Design the link between shoulder and elbow of a bench robot. Both joints present sockets that face each other along one axis. Measure z from the root of the shoulder's lip.

- Shoulder: bore Ø78, end stop at z = −1.5, lip end at 8. Ten holes for M3 × 8 countersunk screws at z = 3.35, from 18° in 36° steps. A notch for a 2.5 mm pin at 0°, z = 6.2.
- Elbow: bore Ø66, end stop at 148.15, lip end at 138.65. Eight such holes at z = 143.3, from 22.5° in 45° steps. Pin notch at 0°, z = 140.45.
- The screw tips reach radii of 34.35 and 28.35 mm.
- Rubber bands, Ø87 and Ø75, seal against faces at z = 10.18 and 136.47.

Wires run through the middle. Normal bending is 34 N m, which may tilt the far end by 0.3 mrad; a blow brings 120 N m. Splashes; 3,000 a year.

The link is round from end to end, so it is turned from thick 6061-T6 tube, drilled in a jig and anodised. A casting would need both spigots machined anyway.

The spigots are Ø77.96 and Ø65.96, 0.04 mm under their sockets. Behind each, a collar as wide as the joint gives the band its sealing face. Between the collars the tube narrows to Ø66.

One straight 55 mm bore runs from the elbow end. It leaves 5.48 mm under that spigot, enough for 4.6 mm of M3 thread. The middle gets a 5.5 mm wall from the same bore, more than strength asks. At 120 N m the stress is 120,000 / 14,600 mm³ = 8 MPa.

Under 34 N m the Ø66 section tilts by 34,000 × 147 / (69,000 × 482,000) = 0.15 mrad, half the allowance. At the shoulder end the bore opens to 66 mm, which saves weight and still leaves a 6 mm wall for the threads.

The model, in build123d:

```python
"""Upper arm tube."""

import functools
import math
from dataclasses import dataclass
from build123d import *

UPPER_ARM = 243.65
SLIP = 0.02
PIN_PRESS = 0.01
LEAD_IN = 0.4
DRAFT = 1.25  # die-cast cores
PITCH = {2: 0.4, 2.5: 0.45, 3: 0.5, 6: 1, 8: 1}
FLAT_HEAD = {2: (3.8, 1.2), 2.5: (4.7, 1.5), 3: (5.5, 1.65)}  # ISO 14581: a 90 degree cone under a plain rim
BEARINGS = {"6802": (15, 17.9, 24, 5), "6803": (17, 19.9, 26, 5), "6804": (20, 23.8, 32, 7)}  # bore, inner ring, outside, width
BAND_T, BAND_STRETCH = 1, 0.5  # a band is drawn into its socket by as much as it is stretched; fitted, it stands that much proud
SEAL_ROOM = 3
RING_T = 0.8
SOCKET_SINK = 1.5
SEAM_TAP = 6
SEAM_DRILL = 7.5
PIN_D = 2.5
PIN_BACK = 1.8
PIN_HOLE = PIN_D - 2 * PIN_PRESS
WALL = 2.2
REAR_BEARING = "6802"
PRELOAD_GAP = 0.7
BEARING_LIP = 1.2
RETAINER_T = 1.5
RETAINER_GAP = 0.5
TUBE_SEAT = 7
TUBE_BEARING_FLANGE = (16.5, 0.8)
FLANGE_BOSS = 3.5
POSTS = (14, 9, 4)
BOARD_T, COVER_T = 1.6, 2.5
BOARD_TOP = POSTS[0] + BOARD_T
COVER_AT = BOARD_TOP + POSTS[1]
COVER_TOP = COVER_AT + COVER_T
TUBE_END = COVER_TOP + TUBE_BEARING_FLANGE[1]
WIRE_BEND = 5


def sin(angle):
    return math.sin(math.radians(angle))


def cos(angle):
    return math.cos(math.radians(angle))


def tan(angle):
    return math.tan(math.radians(angle))


def polar(radius, angle, z=0):
    return Vector(radius * cos(angle), radius * sin(angle), z)


@dataclass(eq=False)
class Size:
    """One size of joint module."""

    name: str
    r: float  # barrel and port
    end: float  # origin to the output end
    port: float  # origin to the root of the port's lip
    band: float
    rim: float  # height of the slanted rim on the axis
    slant: float
    top: float  # cap: height, tilt of its top, edge radius, screw recess
    tip: float
    crown: float
    recess: float
    post_r: float  # cap screws: one opposite the port, two at +-spread from it
    spread: float
    lip_wall: float
    seam_m: float
    seam_n: int
    gear_size: int
    gear_r: float
    gear_l: float
    gear_step: float  # how far the circular spline stands out of the outer race
    spline_r: float
    ridge: float  # depth of the crossed rollers' raceway
    flex_r: float
    wave_l: float
    gear_m: float
    gear_n: int
    gear_pcd: float
    gear_screw: float
    out_pcd: float
    plate_t: float
    shelf_t: float
    stator_r: float
    stack: float
    turns: float  # the windings' overhang
    rotor_r: float
    bearing: str
    brake_angle: float
    flat_angle: float  # where a key reaches the encoder hub's set screw: over the rim's low side, or through the port
    clutch: float  # N on the brake's linings: the joint slips at 0.64 N m for each, over twice what arm and payload bring to it
    grams: tuple  # gear: fixed, output, wave generator; motor: stator, rotor
    kt: float  # the winding's N m for each A
    amps: tuple  # lasting, peak
    rated: float  # N m, lasting: the lower of the motor's and of the gear's limit for the mean torque
    peak: float
    speed: float

    def __post_init__(self):
        self.lip = self.band - SEAL_ROOM
        self.face = self.lip + 1  # of the output flange, from the root of the lip
        self.lip_r = self.r - BAND_T
        self.band_r = self.lip_r - BAND_STRETCH
        self.bore = self.lip_r - self.lip_wall
        self.band_room = self.band - RING_T - SLIP
        self.seam_at = FLAT_HEAD[self.seam_m][0] / 2 + 0.6
        self.shaft_d, _, self.bearing_d, self.bearing_w = BEARINGS[self.bearing]
        self.land_d, self.wave_d, self.nose_d = self.shaft_d - 1, self.shaft_d - 3, self.shaft_d - 4  # motor seal, wave generator, output seal
        self.z_out = self.face - self.band - self.end  # face of the circular spline
        self.z_wave = self.z_out + FLANGE_BOSS + 0.7
        self.z_gear = self.z_out + self.gear_l  # back of the flexspline's flange
        self.z_shelf = self.z_gear + self.plate_t
        self.z_front = self.z_gear + 1  # front bearing
        self.z_stack = self.z_front + self.bearing_w + RETAINER_T + RETAINER_GAP + self.turns
        self.z_rear = self.z_stack + self.stack + self.turns + 0.5  # rear bearing
        self.deck = self.z_rear + BEARINGS[REAR_BEARING][3] + PRELOAD_GAP + BEARING_LIP
        self.z_tube = self.z_out + 0.5 - TUBE_SEAT
        self.tube_l = self.deck + TUBE_END - self.z_tube
        self.brake_r = self.stator_r + 4
        self.board_r = self.r - 4
        self.wire_r = self.r - 4.6  # where wires pass the board's edge
        self.plug_r = self.wire_r - 2 * WIRE_BEND
        self.groove_r = self.gear_pcd / 2 - 3.5  # O-ring between gear and adapter plate
        self.post_angles = (self.spread, 180, -self.spread)

    def rim_at(self, x):
        return self.rim + x * tan(self.slant)

    def wall_at(self, z):
        """The radius inside the barrel's wall, behind the cap."""
        return self.r - WALL + (z - self.rim_at(self.r)) * tan(DRAFT)


LARGE = Size(
    "Large", r=43.5, end=54.85, port=54, band=11, rim=29, slant=21, top=56.5, tip=5, crown=9, recess=8, post_r=36, spread=60,
    lip_wall=3.5, seam_m=3, seam_n=10, gear_size=17, gear_r=40, gear_l=32.5, gear_step=12, spline_r=30.5, ridge=3.5, flex_r=21, wave_l=9,
    gear_m=3, gear_n=12, gear_pcd=74, gear_screw=30, out_pcd=54, plate_t=4, shelf_t=6, stator_r=30, stack=14, turns=4.5, rotor_r=17,
    bearing="6804", brake_angle=120, flat_angle=180, clutch=125, grams=(330, 240, 60, 270, 70), kt=0.095, amps=(6.3, 9.5), rated=39, peak=56, speed=180)
MEDIUM = Size(
    "Medium", r=37.5, end=38.5, port=43, band=11, rim=24.5, slant=22, top=59.5, tip=1.5, crown=9, recess=7, post_r=30.5, spread=45,
    lip_wall=3.5, seam_m=3, seam_n=8, gear_size=14, gear_r=35, gear_l=28.5, gear_step=13, spline_r=25, ridge=3, flex_r=17, wave_l=7,
    gear_m=3, gear_n=8, gear_pcd=64, gear_screw=25, out_pcd=44, plate_t=4, shelf_t=6, stator_r=25, stack=10, turns=4, rotor_r=14,
    bearing="6803", brake_angle=135, flat_angle=180, clutch=60, grams=(215, 165, 30, 140, 30), kt=0.095, amps=(2.8, 5.5), rated=14, peak=28, speed=180)
UPPER_R, UPPER_BORE_R = 33, 27.5
UPPER_L = UPPER_ARM - LARGE.port - MEDIUM.port  # from lip root to lip root


def outline(corners, plane=Plane.XZ):
    """A closed sketch. A corner (u, v, "C", size) is chamfered and (u, v, "R", size) is rounded."""
    with BuildSketch(plane) as sketch:
        Polygon(*[corner[:2] for corner in corners], align=None)
        for u, v, how, size in (corner for corner in corners if len(corner) > 2):
            (chamfer if how == "C" else fillet)(sketch.vertices().sort_by_distance((u, v, 0))[0], size)
    return sketch.sketch


def turned(corners):
    """The solid that a half section of (radius, z) sweeps about z."""
    with BuildPart() as part:
        revolve(outline(corners), Axis.Z)
    return part.part


@functools.cache
def drilled(d, depth):
    """A blind hole toward -z with the drill's point; it starts above the face."""
    return turned([(0, 1), (d / 2, 1), (d / 2, -depth), (0, -depth - d / 2 / tan(59))])


@functools.cache
def tapped(m, thread, depth):
    """A tapped hole toward -z: the thread at its major diameter, then the core hole."""
    core = (m - PITCH[m]) / 2
    return turned([(0, 1), (m / 2, 1), (m / 2, -thread), (core, -thread), (core, -depth), (0, -depth - core / tan(59))])


def frame(origin, z, x):
    return Location(Plane(origin, x_dir=x, z_dir=z))


def radial(radius, angle, z):
    """A place on a cylinder, with its z pointing outward."""
    return frame(polar(radius, angle, z), polar(1, angle), (0, 0, 1))


def facing_down(point):
    return frame(point, (0, 0, -1), (1, 0, 0))


def circle_of(count, start=0.0):
    return [(k + start) * 360 / count for k in range(count)]


def seam_places(s, radius):
    """A seam's screws. A seam's frame has z = 0 at the root of the lip, z toward the spigot's piece and x toward the pin."""
    return [radial(radius, angle, s.seam_at) for angle in circle_of(s.seam_n, 0.5)]


def pin_place(s):
    return radial(s.bore - SLIP, 0, s.lip - PIN_BACK)


def spigot_holes(s, at=Location(), pin_depth=SEAM_TAP):
    """The tapped holes and the pin's hole of a spigot"""
    return [*(at * place * tapped(s.seam_m, SEAM_TAP, SEAM_DRILL) for place in seam_places(s, s.bore - SLIP)),
            at * pin_place(s) * drilled(PIN_HOLE, pin_depth)]


def far_seam(length):
    """The frame of the seam at a tube's far end."""
    return facing_down((0, 0, length))


a, b, end = LARGE, MEDIUM, UPPER_L
with BuildPart() as tube:
    revolve(outline([
        (a.bore - 6, -SOCKET_SINK, "C", LEAD_IN), (a.bore - SLIP, -SOCKET_SINK, "C", LEAD_IN), (a.bore - SLIP, a.band_room), (a.r, a.band_room),
        (a.r, a.band + 1.5, "R", 4), (UPPER_R, a.band + 12.5, "R", 6), (UPPER_R, end - b.band - 5.5, "R", 4), (b.r, end - b.band - 0.5, "R", 2),
        (b.r, end - b.band_room), (b.bore - SLIP, end - b.band_room), (b.bore - SLIP, end + SOCKET_SINK, "C", LEAD_IN), (UPPER_BORE_R, end + SOCKET_SINK, "C", LEAD_IN),
        (UPPER_BORE_R, a.band + 7.5), (a.bore - 6, a.band + 1.5)]), Axis.Z)
    add([*spigot_holes(a), *spigot_holes(b, far_seam(end))], mode=Mode.SUBTRACT)

result = tube.part
```
